- Job: lift a small ducted quadcopter. This propeller turns anticlockwise seen from above.
- Datum: the flat top of the motor, on its axis.
- Motor: a 1.5 mm shaft stands 3.6 mm above the datum. Two M1.6 threads, 1.8 mm deep, lie 3.6 mm either side of the axis. The screws are 3 mm long with 3.2 mm heads.
- Duct: 64 mm bore. Guard ribs pass 13 mm above the datum at the middle and 8.5 mm at the wall. Spokes rise to 1 mm below the datum at 30 mm radius.
- Duty: 0.33 N at 17,500 rpm in hover; at most 0.55 N, 4.4 mN m and 22,700 rpm.
- It strikes walls and furniture, and owners replace it with a screwdriver.
- 200,000 a year.

The duct allows a tip circle of about 60 mm, which leaves 2 mm at the wall. Three blades share the thrust. I mould the propeller in polycarbonate because it will hit things.

At 22,700 rpm the tip runs at 71 m/s. For an even blade the pull at the root is about 1,200 × 71² / 2 = 3 MPa, so impact matters more than speed. The blades are 1.2 mm thick over most of their length, so that the melt reaches the tip, and thin to 0.4 mm at the leading and 0.25 mm at the trailing edge.

The hub is 14.4 mm across and 5.8 mm high, enough to take the full height of the blade roots. It is cored out from the seat to keep its walls near 1.1 mm; where a well meets the rim the wall is 1.9 mm, and may sink a little. Two wells sink the screw heads onto a 1.3 mm floor, so a 3 mm screw enters the motor by 1.7 of its 1.8 mm. The shaft hole, 4.2 mm deep, centres the propeller and clears the shaft's end; the screws carry the torque.

The mould parts along the blades' edges, and between two blades the parting line drops to the seat. Above this line the hub's outside narrows upward by 1°. Under the blades, where only the mould half on the seat's side can reach, that lean would be undercut by up to 0.08 mm, so there the hub leans 1° the other way, widest at the blade. This thins its wall to 0.9 mm at the seat and leaves a step of at most 0.2 mm along the parting line between the blades.

The part in CadQuery (millimetres):

```python
"""Propeller CCW, drawn upside down: z = 0 is its seat on the motor and -z is up in flight, so "upper" below means toward +z."""

import math
import cadquery as cq

DRAFT = 1
M16_CLEAR = 1.8
SHAFT_D = 1.5
PROP_SCREW_R = 3.6  # two M1.6 screws in the motor's top drive the propeller
HUB_D, HUB_H, HUB_WEB, HUB_WALL, HUB_WELL = 14.4, 5.8, 1.3, 1.1, 3.5
BLADE = [
    (5.4, -3.6, -4.9, 3.6, -0.9, 1.3),
    (10, -5.6, -5.3, 4.9, -0.9, 1.2),
    (16, -6.6, -5.2, 5.5, -0.9, 1.2),
    (22, -6.1, -4.7, 5.3, -1, 1.2),
    (27, -5, -4.1, 4.7, -1.3, 1.2),
    (28.8, -4, -3.7, 4.4, -1.4, 1),
    (29.6, -2.7, -3.3, 4.1, -1.5, 0.6),
]
AEROFOIL = [(0.2, 1), (0.5, 1), (0.84, 0.95)]  # share of the chord, share of the thickness
BLADE_EDGES, CAMBER, TIP_ROW = (0.4, 0.25), 0.04, 4
SHAFT_HOLE_L = 4.2
PARTING = [(-6.2, 0.5), (-4.2, -5.1), (6.5, 0.5)]  # the mould's parting line on the hub (across, height): it rises ahead of a blade and returns through it


def post(d, z0, z1, at=(0, 0), draft=DRAFT):
    """A round post or core pin that is d across at z0 and narrows toward z1."""
    height = abs(z1 - z0)
    base, direction = cq.Vector(*at, z0), cq.Vector(0, 0, z1 - z0)
    if not draft:
        return cq.Solid.makeCylinder(d / 2, height, base, direction)
    shrink = height * math.tan(math.radians(draft))
    return cq.Solid.makeCone(d / 2, d / 2 - shrink, height, base, direction)


def blade_line(row, side):
    """Points across a blade: its middle line (side 0), or its upper or lower face up to the round edges."""
    r, y0, z0, y1, z1, thick = row
    nose, tail = (abs(side) * edge / 2.4 / (y1 - y0) for edge in BLADE_EDGES)
    points = []
    for f, t in [(nose, BLADE_EDGES[0]), *[(f, share * thick) for f, share in AEROFOIL], (1 - tail, BLADE_EDGES[1])]:
        points.append(cq.Vector(r, y0 + (y1 - y0) * f, z0 + (z1 - z0) * f - CAMBER * (y1 - y0) * 4 * f * (1 - f) + side * t / 2))
    return points


def blade():
    sections = []
    for row in BLADE:
        upper, middle, lower = (blade_line(row, side) for side in (1, 0, -1))
        sections.append(cq.Wire.assembleEdges([
            cq.Edge.makeSpline(upper, parameters=[0, 1, 2, 3, 4]),
            cq.Edge.makeThreePointArc(upper[-1], middle[-1], lower[-1]),
            cq.Edge.makeSpline(lower[::-1], parameters=[0, 1, 2, 3, 4]),
            cq.Edge.makeThreePointArc(lower[0], middle[0], upper[0]),
        ]))
    tip = cq.Solid.makeLoft(sections[TIP_ROW:])
    return cq.Workplane(obj=cq.Solid.makeLoft(sections[:TIP_ROW + 1])).union(tip)


def under_blade():
    """What is cut from the hub's outside under a blade, so that it narrows toward the seat there"""
    return cq.Workplane("YZ").polyline(PARTING).close().extrude(HUB_D).cut(post(HUB_D - 0.2, -HUB_H, 1))


def prop_screws():
    return [(PROP_SCREW_R, 0), (-PROP_SCREW_R, 0)]


def make_propeller_ccw():
    """The hub is cored out from its seat, on both sides of the screws' wells"""
    relief, one_blade = under_blade(), blade()
    propeller = cq.Workplane(obj=post(HUB_D, 0, -HUB_H))
    for angle in (0, 120, 240):
        propeller = propeller.cut(relief.rotate((0, 0, 0), (0, 0, 1), angle))
    for angle in (0, 120, 240):
        propeller = propeller.union(one_blade.rotate((0, 0, 0), (0, 0, 1), angle))
    propeller = propeller.cut(post(HUB_D - 2 * HUB_WALL, 0, HUB_WEB - HUB_H))
    propeller = propeller.union(post(SHAFT_D + 2 * HUB_WALL + 0.1, -HUB_H, 0))
    for at in prop_screws():
        propeller = (
            propeller
            .union(post(HUB_WELL + 2 * HUB_WALL, -HUB_H, 0, at))
            .cut(post(HUB_WELL, -HUB_H, -HUB_WEB, at))
            .cut(post(M16_CLEAR, 0, -HUB_WEB, at, 0))
        )
    return (
        propeller
        .cut(post(SHAFT_D + 0.05, 0, -SHAFT_HOLE_L, draft=0))
        .cut(post(SHAFT_D + 0.65, 0, -0.35, draft=45))
    )


result = make_propeller_ccw()
```
